The lid closes a bench vacuum pump's box and is its panel. Datum: centre of the seam, X along the box, Y back, Z up. The base's rim is 158.6 × 90.6 mm, with M3 threads at (±74, ±40). A tongue 1.1 mm wide and 1.6 mm high runs along the sides, centred 2.05 mm from the rim's edge, and turns inward round each thread, centred 3.75 mm from its axis; it presses on a 1.4 × 2 mm foam cord. The panel's top, at Z 23, takes M8 hose barbs at (−18, ±28), a 41 mm gauge with a 46 mm bezel at (49, 15) and an M7 potentiometer at (51, −29.5). The potentiometer's bush rises 6 mm and needs 2.5 mm for washer and nut; its lug, 1.8 mm across and 1.5 mm high, stands 6 mm in front. Hoses are pushed on by hand. Heat from 12 W must escape at the back, in 40 °C rooms. 3,000 a year.

One shell has to carry the panel parts, close on the tongue and let warm air out. At 3,000 a year an injection mould pays, and ABS is tough enough for hoses pushed on by hand.

The bush sets the panel's thickness: 3 mm of panel plus 2.5 mm of washer and nut uses 5.5 of its 6 mm. A blind pocket takes the lug and stops the potentiometer turning. The gauge hole is 42 mm, so the bezel covers its edge by 2 mm.

The side walls are 3.5 mm thick, which leaves about 1 mm on each side of a 1.5 mm groove. The groove is 3 mm deep, so the tongue squeezes the cord from 2 to 1.4 mm. At the corners, wells 18.5 mm deep let M3 × 10 screws reach the base.

Eighteen slots, 12 × 2.5 mm, sit in the back wall and need a slide in the mould. The outer walls lean in by 1° for release.

CAD program (build123d, mm):

```python
"""Lid."""

from math import radians, tan
from build123d import *

BOX_L, BOX_W, BOX_R = 158, 90, 5.5
LID_H = 23
WALL = 3
LID_WALL = 3.5
DRAFT = 1
FINE_DRAFT = 0.6
GATE_D = 2.6
SIGNS = [(-1, -1), (1, -1), (1, 1), (-1, 1)]
POST_X, POST_Y = 74, 40
POSTS = [(i * POST_X, j * POST_Y) for i, j in SIGNS]
WELL_D, WELL_FLOOR = 7.2, 4.5
GROOVE_H = 3
VENT_W = 2.5
VENT_PITCH = 6
LID_VENTS, LID_VENT_L, LID_VENT_Z = 18, 12, 12  # warm air leaves through the lid's back wall
INLET, OUTLET, GAUGE, KNOB = (-18, 28), (-18, -28), (49, 15), (51, -29.5)
M8_HOLE = 8.2
POT_HOLE = 7.2
GAUGE_HOLE = 42
LUG_Y = -6
LUG_D = 1.8
LUG_H = 1.5


def slope(length, angle=DRAFT):
    return length * tan(radians(angle))


def turned(*points):
    """A body of revolution about Z from its half section (r, z)."""
    with BuildPart() as p:
        with BuildSketch(Plane.XZ):
            Polygon(*points, align=None)
        revolve(axis=Axis.Z)
    return p.part


def ring(outer, bore, z0, z1):
    return turned((bore / 2, z0), (outer / 2, z0), (outer / 2, z1), (bore / 2, z1))


def peg(d, z0, z1, draft=FINE_DRAFT):
    """A boss or cored hole, d across at z0, that narrows toward z1."""
    return turned((0, z0), (d / 2, z0), (d / 2 - slope(abs(z1 - z0), draft), z1), (0, z1))


def drafted(sketch, amount, angle=DRAFT):
    """The sketch extruded along its normal, its sides leaning in by the draft angle."""
    plane = Plane(sketch.face())
    with BuildPart() as p:
        extrude(sketch, amount=amount)
        draft(p.faces().filter_by(plane, reverse=True), plane, angle if amount > 0 else -angle)
    return p.part


def room(inset):
    """The outline that runs inset from the box's sides and inside its corner posts."""
    with BuildSketch() as s:
        Rectangle(BOX_L - 2 * inset, BOX_W - 2 * inset)
        with GridLocations(2 * POST_X + 10, 2 * POST_Y + 10, 2, 2):
            RectangleRounded(14 + 2 * inset, 14 + 2 * inset, 2 + inset, mode=Mode.SUBTRACT)
        corners = [v for v in s.vertices() if abs(v.X) > BOX_L / 2 - inset - 0.01 or abs(v.Y) > BOX_W / 2 - inset - 0.01]
        fillet(corners, 4.5 - inset)
    return s.sketch


def seal_band(width):
    return room((LID_WALL - width) / 2) - room((LID_WALL + width) / 2)


def lid_room():
    return drafted(room(LID_WALL), LID_H - WALL)


with BuildPart() as p:
    with BuildSketch():
        RectangleRounded(BOX_L, BOX_W, BOX_R)
    extrude(amount=LID_H, taper=DRAFT)
    fillet(p.edges().group_by(Axis.Z)[-1], 0.4)
    add(lid_room(), mode=Mode.SUBTRACT)
    extrude(seal_band(1.5), amount=GROOVE_H, mode=Mode.SUBTRACT)
    with Locations(*POSTS):
        add(peg(WELL_D, LID_H, WELL_FLOOR), mode=Mode.SUBTRACT)
        add(peg(3.5, WELL_FLOOR, 0), mode=Mode.SUBTRACT)
    add(ring(4, GATE_D, LID_H - 0.2, LID_H), mode=Mode.SUBTRACT)  # dimple round the gate
    for xy, d in (INLET, M8_HOLE), (OUTLET, M8_HOLE), (KNOB, POT_HOLE), (GAUGE, GAUGE_HOLE):
        with Locations(xy):
            add(peg(d, LID_H, LID_H - WALL), mode=Mode.SUBTRACT)
    with Locations(KNOB), Locations((0, LUG_Y)):  # for the potentiometer's lug
        add(peg(LUG_D + 0.2, LID_H - WALL, LID_H - WALL + LUG_H + 0.2), mode=Mode.SUBTRACT)
    with BuildSketch(Plane.XZ.offset(-BOX_W / 2)):  # vents
        with Locations((0, LID_VENT_Z)), GridLocations(VENT_PITCH, 0, LID_VENTS, 1):
            SlotOverall(LID_VENT_L, VENT_W, rotation=90)
    extrude(amount=LID_WALL + 1, taper=DRAFT, mode=Mode.SUBTRACT)

result = p.part
```
